- Function: joins a front and a rear upright of a robot's frame, and carries a belt conveyor, a worktop and one side of a control cabinet.
- Distances run from the front end; the uprights' faces are 668 mm apart.
- Each upright is 60 mm wide. Its two M8 screws, 15 mm each side of the middle, reach 14 mm into the tie at mid-height.
- Two conveyor rails, 40 mm wide, cross on top at 348 and 648 mm. Each has a slot underneath with M6 nuts.
- Two worktop bearers cross on top at 75 and 225 mm. Each sends down two M6 screws, 15 mm each side of the middle.
- The cabinet hangs on one side by M6 screws at 65 and 205 mm, at mid-height. One tie serves the frame's left side and one its right.
- Load: conveyor and tray station weigh about 30 kg; allow 294 N at the 348 mm rail.
- Dry indoor air, 10 to 40 °C.
- Quantity: 120 a year.

The tie spans 668 mm and takes screws on its top, its underside, one side and both ends. Slotted 6063-T6 section, 60 x 30 mm, gives most of those places without machining, so the piece is sawn, drilled, tapped and anodised.

It lies flat. Its two cores then face the uprights' M8 screws, and its two upper slots take the bearers' screws at ±15 mm. The section is symmetrical, with a slot in each side, so one piece serves left and right.

The rails are held from below, because their slots face down. At 348 and 648 mm, pairs of 6.6 mm holes pass through the section. Counterbores 11 mm wide and 9 deep let the heads rest on the slots' floors, with 21 mm of grip.

The rear pair lies only 20 mm from the end. The M8 threads in the cores are therefore 16.5 mm deep: enough for the 14 mm of screw, and just short of the hole's edge at 16.7 mm.

The model, in FreeCAD:

```python
"""Upper tie. It runs along z from its front end, and its y points down.

POST_Y and RAIL_Y count from 50 mm ahead of that end.
"""

import FreeCAD as App
import Part
from FreeCAD import Vector

FRONT = Vector(0, -1, 0)
UP = Vector(0, 0, 1)
DOWN = Vector(0, 0, -1)
SIDES = (-1, 1)
CLEAR = {2.5: 2.9, 3: 3.4, 4: 4.5, 5: 5.5, 6: 6.6, 8: 9}
COUNTERBORE = {2.5: 5, 3: 6, 4: 7.5, 5: 9.5, 6: 11, 8: 14}
SERIES_30 = dict(cell=30, mouth=8.2, lip=2.2, room=16.5, depth=9, web=1.4, core=6.8)
CELL, CORE_THREAD = SERIES_30["cell"], 8
CORES = (-CELL / 2, CELL / 2)
SEAT = CELL - SERIES_30["depth"]  # what a bolt passes when its head lies on a slot's floor
BEAM_LENGTH = 748
POST_Y = (35, BEAM_LENGTH - CELL / 2)
RAIL_Y = (398, 698)


def mirrored(half):
    """A symmetric outline from its right half."""
    return half + [(-x, y) for x, y in reversed(half)]


def outline(points):
    """A face through (x, y) points."""
    corners = [Vector(x, y, 0) for x, y in points]
    return Part.Face(Part.makePolygon(corners + corners[:1]))


def rounded_rectangle(width, height, radius, x=0, y=0):
    """A face centred on (x, y)."""
    u, v = width / 2 - radius, height / 2 - radius
    centres = [(x + u, y + v), (x - u, y + v), (x - u, y - v), (x + u, y - v)]
    arcs = [Part.makeCircle(radius, Vector(cx, cy, 0), UP, 90 * i, 90 * i + 90)
            for i, (cx, cy) in enumerate(centres)]
    edges = []
    for i, arc in enumerate(arcs):
        edges += [Part.makeLine(arcs[i - 1].Vertexes[-1].Point, arc.Vertexes[0].Point), arc]
    return Part.Face(Part.Wire(edges))


def holes(shape, spots, way, d, depth):
    return shape.cut([Part.makeCylinder(d / 2, depth, spot, way) for spot in spots])


def counterbored(shape, spots, way, d, depth, grip):
    """Holes for cap screws that leave grip under the head."""
    shape = holes(shape, spots, way, CLEAR[d], depth)
    return holes(shape, spots, way, COUNTERBORE[d], depth - grip)


def slotted_section(cell, mouth, lip, room, depth, web, core):
    """Two cells wide in x, with six slots, two cores and a void between them."""
    half = cell / 2
    slot = outline(mirrored([(mouth / 2, half + 1), (mouth / 2, half - lip), (room / 2, half - lip),
                             (room / 2, room / 2 + web), (half - depth - web, half - depth)])[::-1])
    neck, belly, skin = half - room / 2 - 1.8, depth, half - 2
    void = outline(mirrored([(neck, -skin), (neck, neck - half + web), (belly, belly - half + web),
                             (belly, half - belly - web), (neck, half - neck - web), (neck, skin)]))
    eye = half - room / 2 - 3.2
    openings = [void]
    for side in SIDES:
        centre = Vector(side * half, 0, 0)
        for turn in (0, 180, -90 * side):
            openings.append(slot.rotated(Vector(0, 0, 0), UP, turn).translated(centre))
        openings.append(Part.Face(Part.Wire(Part.makeCircle(core / 2, centre))))
        if eye > 3:
            for end in SIDES:
                openings.append(rounded_rectangle(eye, eye, 1, side * (2 * cell - 3.2 - eye) / 2,
                                                  end * (cell - 3.2 - eye) / 2))
    return rounded_rectangle(2 * cell, cell, cell / 15).cut(openings).Faces[0]


def slotted(s, length, tapped_ends=()):
    """A slotted section along z; the cores are tapped M8 at the ends named by their z."""
    shape = slotted_section(**s).extrude(Vector(0, 0, length))
    for end in tapped_ends:
        shape = holes(shape, [Vector(x, 0, end) for x in CORES], DOWN if end else UP, CORE_THREAD, 16.5)
    return shape


length = POST_Y[1] - POST_Y[0] - CELL
rail_bolts = [y - POST_Y[0] - CELL / 2 for y in RAIL_Y]

bar = slotted(SERIES_30, length, (0, length))
bar = counterbored(bar, [Vector(x, CELL / 2, z) for x in CORES for z in rail_bolts], FRONT, 6, CELL, SEAT)

result = bar.removeSplitter()
Part.show(result)
```
